- Job: the wide base of a leaning ladder. It joins both stiles and carries them to a rubber foot at each end.
- Datum: centre of its top face, which lies square to the stiles, 15° off level with the rear edge low. The floor is 49 mm below the datum.
- Stile sockets: centred 194 mm each side, 80 mm wide and 102 mm deep, flat underneath. Each has two 5.5 mm holes on the centreline, 15 mm either side of its centre.
- Feet: each covers the last 46 mm, centred about 404 mm from the middle, and adds 6 mm beyond the end. Overall width 860 mm. Each has two 4.5 mm holes in its rear wall, 14 and 34 mm from the bar's end, 7.5 mm below the top.
- Strength test: 1,890 N on one stile, 810 N on the other.
- Outdoors, wet. 10,000 a year.

A long constant section with holes suits an extrusion: 6063-T6, sawn to 848 mm, drilled and anodised.

The top is 102 mm deep, to carry the whole socket. The bar is 26 mm high at a 34 mm keel, but only 13 mm at its edges. At full height the low rear edge would hang 11 mm above the floor; so it clears 23 mm, which leaves room for rubber.

The nearer foot takes 1,890 × 598 / 808 + 810 × 210 / 808 = 1,610 N. At the inner bolt the moment is 1,610 × 0.225 − 1,890 × 0.015 = 334 N·m, on about 2,980 mm³ after drilling: 112 MPa, against 170 MPa proof.

Walls are 2 mm. Two webs, 9 mm apart, stand beside the bolts, so that tightening cannot crush the hollow. The keel is 4 mm thick there, because an 11.2 mm countersink is 2.85 mm deep. The feet's screws cut their threads in 3.3 mm holes in the rear edge.

The model, in OpenSCAD:

```openscad
// Stabiliser bar.

$fn = 96;

STILE_X = 194;
SIDES = [-1, 1];
PILOT = 3.3;
BOLT_HOLE = 5.5;
BOLT_X = 15;
BAR_EDGE = 13;
BAR_H = 26;
BAR_L = 848;
BAR_D = 102;
KEEL = 34;
BAR_WALL = 2;
KEEL_WALL = 4;
BOLT_WAY = 9;
COUNTERSINK = 11.2;
OVER_FEET = 860;
FOOT_W = 52;
FOOT_SCREWS = [12, 32];
FOOT_SCREW_Z = -7.5;
BAR_BOLTS = [for (side = SIDES, x = [-BOLT_X, BOLT_X]) side * STILE_X + x];
eps = 0.01;

// Centres [x, z] of the holes for the feet's screws in the bar's rear edge.
function bar_holes() =
    [for (side = SIDES, x = FOOT_SCREWS) [side * (OVER_FEET / 2 - FOOT_W + x), FOOT_SCREW_Z]];

module bar_outline(grow = 0) {
    fillet = BAR_WALL + 0.6 + grow;
    offset(r = fillet)
        offset(delta = grow - fillet)
            polygon([
                [-BAR_D / 2, 0],
                [-BAR_D / 2, -BAR_EDGE],
                [-KEEL / 2, -BAR_H],
                [KEEL / 2, -BAR_H],
                [BAR_D / 2, -BAR_EDGE],
                [BAR_D / 2, 0]
            ]);
}

// Three chambers; the bolts clamp through the webs of the narrow middle one, whose thick keel takes their heads.
module bar_section() {
    web = BOLT_WAY / 2 + BAR_WALL;
    difference() {
        bar_outline();
        difference() {
            bar_outline(-BAR_WALL);
            translate([0, -BAR_H / 2])
                square([2 * web, BAR_H], center = true);
        }
        // bolt way
        translate([0, (KEEL_WALL - BAR_H - BAR_WALL) / 2])
            offset(r = 1)
                offset(delta = -1)
                    square([BOLT_WAY, BAR_H - BAR_WALL - KEEL_WALL], center = true);
    }
}

module screw_holes() {
    for (p = bar_holes())
        translate([p[0], BAR_D / 2 + eps, p[1]])
            rotate([90, 0, 0])
                cylinder(d = PILOT, h = 3 + eps);
}

module bolt_holes() {
    sink = COUNTERSINK / 2 + eps;
    for (x = BAR_BOLTS)
        translate([x, 0, -BAR_H - eps]) {
            cylinder(d = BOLT_HOLE, h = BAR_H + 2 * eps);
            cylinder(r1 = sink, r2 = 0, h = sink);
        }
}

difference() {
    rotate([90, 0, 90])
        linear_extrude(height = BAR_L, center = true)
            bar_section();
    bolt_holes();
    screw_holes();
}
```
